A crane's boom turns on a spindle that hangs into this fixed housing. Depths are from the housing's top.

- Two opposed taper bearings, 120 × 180 × 38 mm, cone backs outward at 20 and 256 mm.
- Outside each, a seal 140 × 180 × 15. Inside each, a seal 120 × 160 × 12, leaving 22 mm for grease from an M8 × 1 nipple.
- Two friction plugs, 20.7 mm across, press on the spindle at 138 mm, 60° apart. Their bosses are 44.8 mm across.
- The spindle's nut, 148 mm across, centred at 302 mm, is reached from the side. A plug for a 40 mm hole closes the opening.
- Foot: at 341 mm, on a plate bored 200 mm, 20 mm deep.
- Six gussets, 20 mm thick, every 60° outside.
- Top cover: 220 mm across, three M5 on a 200 mm circle.
- Load: 14.3 kN m; no yield at 1.5 times.
- 150 a year.

Both bearings need seats in one line, each carrying 14.3 / 0.236 = 61 kN. I turn the housing from S355 heavy tube, weld it into the head, and bore the seats last, when the welds can no longer move them.

- **Bore:** each end has a 179.93 mm seat, tight on the cup, then 160 mm for the inner seal and 150 mm between. Below the lower seal it stays at 182 mm, so bearing and nut go in from beneath.
- **Outside:** 220 mm leaves 20 mm of wall round the cups. A 199.8 × 12 mm spigot locates the foot.
- **Side:** flat 45 mm seats take the bosses, with 21 mm holes for the plugs. Each nipple opens between a cup and its inner seal, so grease stays off the brake.
- **Port:** with the 40 mm opening cut, the pipe bends with about 14.3e6 / (0.8 × 556,000) = 32 MPa. Tripled at the edge, that is 96, against a yield of at least 335 in tube this thick.

The model, in build123d:

```python
"""Pivot pipe. The origin is on its axis, 20 below its top and level with the upper cone's back; z points up."""

from math import ceil, radians, sqrt, tan
from types import SimpleNamespace
from build123d import *

BOOM_Z, FLANGE_Z = 3588, 3194
ARM_TOP = 3535
WELD_GAP = 0.2  # off the diameter of a round piece that is welded into a hole
LEAD_IN, EDGE_BREAK = 1, 0.5
DRILL_POINT = 140
FLANGE_T = 25
HEAD_H = 347  # with its dust cap
FLANGE_BORE, SPIGOT_H = 200, 12  # locates the pipe in the flange
PORT_D = 40
BOOM_W, BOOM_H = 7 * IN, 9 * IN
ARM_W = ARM_H = 5.5 * IN
SPOT_DEPTH = 1
COLLAR_DROP = 37
HOUSING_H = 273
HOUSING_HOLE = 152  # in the boom
MAIN = SimpleNamespace(
    neck=140, outside=220,
    hole=125,  # in the boom, which sits on the neck ring
    neck_lead=3.5, seat_lead=2.75,  # a side, ISO 6194's lead-ins for the seals' lips
    seat=120, cup=180, width=38, cup_w=29, cage_room=173,  # ISO 355 bearing 32024 X
    spread=236, waist=118, bore=70, inside=150,
    seal_w=15, sleeve_h=34,  # lip seal 140 x 180 x 15 of DIN 3760's form A
    inner_seal=160,  # DIN 3760 lip seal 120 x 160 x 12
    thread=115, nut_d=148, nut_h=24, clamp_r=65.5,  # ISO 261 M115 x 2
    clip=SimpleNamespace(shaft=108, groove=103.25, slot=3.05, land=7, t=2.77, back=10, lug=10, eye=3.2),  # ASME B18.27, 4 1/4 in
    boss_pad=106.5, nipple_pad=108.5, brakes=(90, 150), brake_rows=(0,),  # angles, and heights from the track's middle
)
ELBOW = SimpleNamespace(
    neck=110, outside=HOUSING_HOLE - WELD_GAP,
    hole=90,  # in the arm, which sits on the spindle's head
    neck_lead=2.75, seat_lead=2.25,  # a side, ISO 6194's lead-ins for the seals' lips
    seat=85, cup=130, width=29, cup_w=22, cage_room=125,  # ISO 355 bearing 32017 X
    spread=231, waist=83, bore=50, inside=112,
    seal_w=12, sleeve_h=18,  # DIN 3760 lip seal 110 x 130 x 12
    inner_seal=120,  # DIN 3760 lip seal 85 x 120 x 12
    thread=80, nut_d=120, nut_h=22, clamp_r=50,  # ISO 261 M80 x 2
    clip=SimpleNamespace(shaft=75, groove=72, slot=2.65, land=4.5, t=2.5, back=7, lug=8.4, eye=3),  # DIN 471
    boss_pad=72.5, nipple_pad=75, brakes=(90,), brake_rows=(-31, 31),  # one above the other, with room for torch and spanner
)
CUP_FIT, CONE_FIT = -0.07, -0.02  # R7 and g6: the load turns with the spindle, so the cups are tight and the cones slide on
SHANK_FIT = 0.06  # H7/r6 in tube and doublers
BLEND_R = 40  # from shank to cone seat, where the moment is greatest
BORE_RAMP = 2
SLEEVE_PLAY = 0.1
SEAL_GAP = 4  # between outer seal and cone
GREASE_ROOM, INNER_SEAL_W = 22, 12  # each nipple feeds its own bearing, and the brake stays dry
TRACK_FIT = -0.2  # the low end of h11 under the inner seals, so that a cone passes without scoring their tracks
RELIEF_W = 4
TAKE_UP = 2
BACK_OFF = 1.5  # a nut that comes loose stops here, on its circlip
BACK = 90  # the side that carries nipples and port
NIPPLE_D = 8
NIPPLE_CORE, NIPPLE_TAP, NIPPLE_SPOT, NIPPLE_IN = 7, 9, 16, 16
SEAT_D = 45
BOSS_L = 60
PLUG_HOLE = 21
PLUG_IN_BOSS = 4
SPINDLE_HEAD_T = 9
MOUTH_STEP = 2
COVER_CIRCLE = 142
DUST_T = 6
DUST_CIRCLE = 200
CAP_SCREWS = 3
CAP_CORE = 4.2
CAP_TAP = 12
CAP_DRILL = 16
CAP_SCREW = SimpleNamespace(d=5, head_d=11.2, key=3)
HEAD_Z = FLANGE_Z + FLANGE_T
COVER_Z = BOOM_Z - COLLAR_DROP + HOUSING_H
DUST_Z = HEAD_Z + HEAD_H - DUST_T
SPIGOT_D = FLANGE_BORE - WELD_GAP
for pivot in (MAIN, ELBOW):
    pivot.shank = pivot.hole + SHANK_FIT
    pivot.blend_l = sqrt(BLEND_R ** 2 - (BLEND_R - (pivot.shank - pivot.seat - CONE_FIT) / 2) ** 2)
    pivot.mouth = SEAL_GAP + pivot.seal_w + LEAD_IN
    pivot.spacer_h = SEAL_GAP + pivot.width - pivot.cup_w
    pivot.entry = pivot.cup + 2 * LEAD_IN
    pivot.track = pivot.seat + TRACK_FIT
    pivot.seal_floor = pivot.width + GREASE_ROOM + INNER_SEAL_W
    pivot.slide_from = pivot.spread - pivot.width - TAKE_UP
    pivot.nut_at = pivot.spread + pivot.sleeve_h
    pivot.thread_from = pivot.nut_at - TAKE_UP
    pivot.relief_from = pivot.thread_from - RELIEF_W
    pivot.thread_to = pivot.nut_at + pivot.nut_h + BACK_OFF
    pivot.end = ceil(pivot.thread_to + pivot.clip.slot + pivot.clip.land)
    pivot.nipples = (pivot.width + NIPPLE_IN, pivot.spread - pivot.width - NIPPLE_IN)
    pivot.plug_l = pivot.boss_pad + PLUG_IN_BOSS - pivot.waist / 2
    pivot.cap_seat = pivot.bore + MOUTH_STEP
    pivot.cap_circle = (pivot.hole + pivot.bore) / 2
MAIN.z, MAIN.way = DUST_Z - MAIN.mouth, -1
ELBOW.z, ELBOW.way = BOOM_Z - COLLAR_DROP + ELBOW.mouth, 1
for pivot, gap, depth in ((MAIN, BOOM_Z - MAIN.z, BOOM_H), (ELBOW, ELBOW.z - ARM_TOP, ARM_H)):
    pivot.ring_h = gap + SPOT_DEPTH
    pivot.head_at = SPOT_DEPTH - gap - depth
    pivot.back = pivot.head_at - SPINDLE_HEAD_T
    pivot.neck_ring = pivot.ring_h, pivot.hole + 2 * EDGE_BREAK, ceil(pivot.blend_l)  # from the first cone to the tube, clear of the blend
    pivot.sleeve = pivot.sleeve_h, pivot.seat + SLEEVE_PLAY + 2 * LEAD_IN, LEAD_IN  # from the second cone to the nut
MAIN.top, MAIN.screw_circle = MAIN.mouth, DUST_CIRCLE
ELBOW.top, ELBOW.screw_circle = COVER_Z - ELBOW.z, COVER_CIRCLE
PIPE_FOOT = MAIN.z - HEAD_Z
PORT_AT = MAIN.nut_at + MAIN.nut_h / 2
UP = (Align.CENTER, Align.CENTER, Align.MIN)
DOWN = (Align.CENTER, Align.CENTER, Align.MAX)


def half_section(*points):
    """The half section of a round piece, from its (radius, height) corners."""
    with BuildSketch(Plane.XZ) as section:
        Polygon(*points, align=None)
    return section.sketch


def tapped_hole(d, depth, core, drilled):
    """A blind tapped hole below the origin, with the drill's point."""
    point = core / 2 / tan(radians(DRILL_POINT / 2))
    with BuildPart(mode=Mode.PRIVATE) as hole:
        revolve(half_section((0, 0), (d / 2, 0), (d / 2, -depth), (core / 2, -depth), (core / 2, -drilled), (0, -drilled - point)), Axis.Z)
    return hole.part


def radial(angle, radius, z):
    """A place on a housing's wall, with its z pointing outward."""
    return Rot(0, 0, angle) * Pos(radius, 0, z) * Rot(0, 90, 0)


def brake_places(p, out=0):
    return [radial(angle, p.boss_pad + out, p.way * (p.spread / 2 + row)) for angle in p.brakes for row in p.brake_rows]


def nipple_places(p):
    return [radial(BACK, p.nipple_pad, p.way * at) for at in p.nipples]


def port_place():
    return radial(BACK, MAIN.boss_pad, -PORT_AT)


def cap_screw_places(circle):
    return [Rot(0, 0, k * 360 / CAP_SCREWS) * Pos(circle / 2, 0) for k in range(CAP_SCREWS)]


def housing(p, *outline):
    """Heavy tube with seats for a cup and two seals at each end; the origin is level with the first cone's back."""
    entry, seat, seal, inside = p.entry / 2, (p.cup + CUP_FIT) / 2, p.inner_seal / 2, p.inside / 2
    seats = [(entry, -p.mouth), (seat, BORE_RAMP - p.mouth), (seat, p.width),
             (seal + LEAD_IN, p.width), (seal, p.width + BORE_RAMP), (seal, p.seal_floor), (inside, p.seal_floor)]
    corners = [*outline, (entry, outline[-1][1]), *[(r, p.spread - z) for r, z in seats], *reversed(seats)]
    with BuildPart() as tube:
        revolve(half_section(*[(r, p.way * z) for r, z in corners]), Axis.Z)
        with Locations(*brake_places(p)):
            Cylinder(SEAT_D / 2, BOSS_L, align=UP, mode=Mode.SUBTRACT)
            Cylinder(PLUG_HOLE / 2, inside, align=DOWN, mode=Mode.SUBTRACT)
        with Locations(*nipple_places(p)):
            Cylinder(NIPPLE_SPOT / 2, NIPPLE_TAP, align=UP, mode=Mode.SUBTRACT)
            Cylinder(NIPPLE_D / 2, NIPPLE_TAP, align=DOWN, mode=Mode.SUBTRACT)
            Cylinder(NIPPLE_CORE / 2, inside, align=DOWN, mode=Mode.SUBTRACT)
        with Locations((0, 0, p.top)), Locations(*cap_screw_places(p.screw_circle)):
            add(tapped_hole(CAP_SCREW.d, CAP_TAP, CAP_CORE, CAP_DRILL), mode=Mode.SUBTRACT)
    return tube.part


outside, spigot, end = MAIN.outside / 2, SPIGOT_D / 2, PIPE_FOOT + SPIGOT_H
with BuildPart() as pipe:
    add(housing(MAIN, (outside - LEAD_IN, -MAIN.mouth), (outside, LEAD_IN - MAIN.mouth), (outside, PIPE_FOOT),
                (spigot, PIPE_FOOT), (spigot, end - LEAD_IN), (spigot - LEAD_IN, end)))
    with Locations(port_place()):
        Cylinder(SEAT_D / 2, BOSS_L, align=UP, mode=Mode.SUBTRACT)
        Cylinder(PORT_D / 2, PORT_D, align=DOWN, mode=Mode.SUBTRACT)

result = pipe.part
```
